On a welding robot's forearm, a conduit and a hose slide through a nylon insert as the wrist moves. Something has to hold that insert down on its bracket and still come off easily when the hoses are changed.

Interfaces:
- insert body 45.8 mm wide and 35 mm high; at each end a rim stands 3 mm above its top, with 16.2 mm between the rims;
- bracket: flat, with two M5 threads 58 mm apart, the insert midway between them.

Loads: up to 100 N along the hoses, either way, as the robot jerks. Fume and some spatter reach the part. Nothing limits its height. Make 120 a year.

A bridge over the insert holds it on three sides, and the bracket closes the fourth. Its channel is 46 mm wide and 35 mm high, so the insert fits without play in height. At 16 mm long the bridge drops between the insert's rims, and these carry the hoses' 100 N into it.

Two 12 mm legs stand over the threads. Each has a 5.5 mm hole through its full 43 mm height, so two long M5 screws clamp the legs straight onto the bracket. Take them out and the whole bridge lifts off. The holes leave 3.2 mm of metal on either side, and the roof is 8 mm thick.

Milled 6061 stands spatter better than a plastic part would. One block, 70 x 16 x 43 mm, needs only a channel and two holes.

The model, in FreeCAD:

```python
"""Hose bridge."""

import FreeCAD as App
import Part
from FreeCAD import Vector

CLEAR = {5: 5.5}
cap = 16
leg = 12
high = 35
roof = 8
way = (10, 56)
bolts = (4, 62)

bridge = Part.makeBox(way[1] - way[0] + 2 * leg, cap, high + roof, Vector(way[0] - leg, -cap / 2, 0))
upright = [e for e in bridge.Edges if e.BoundBox.ZLength > high]
bridge = bridge.makeFillet(4, upright)

bridge = bridge.cut(Part.makeBox(way[1] - way[0], 2 * cap, high, Vector(way[0], -cap, 0)))

holes = [Part.makeCylinder(CLEAR[5] / 2, high + roof, Vector(x, 0, 0)) for x in bolts]
bridge = bridge.cut(holes)

result = bridge.removeSplitter()
Part.show(result)
```
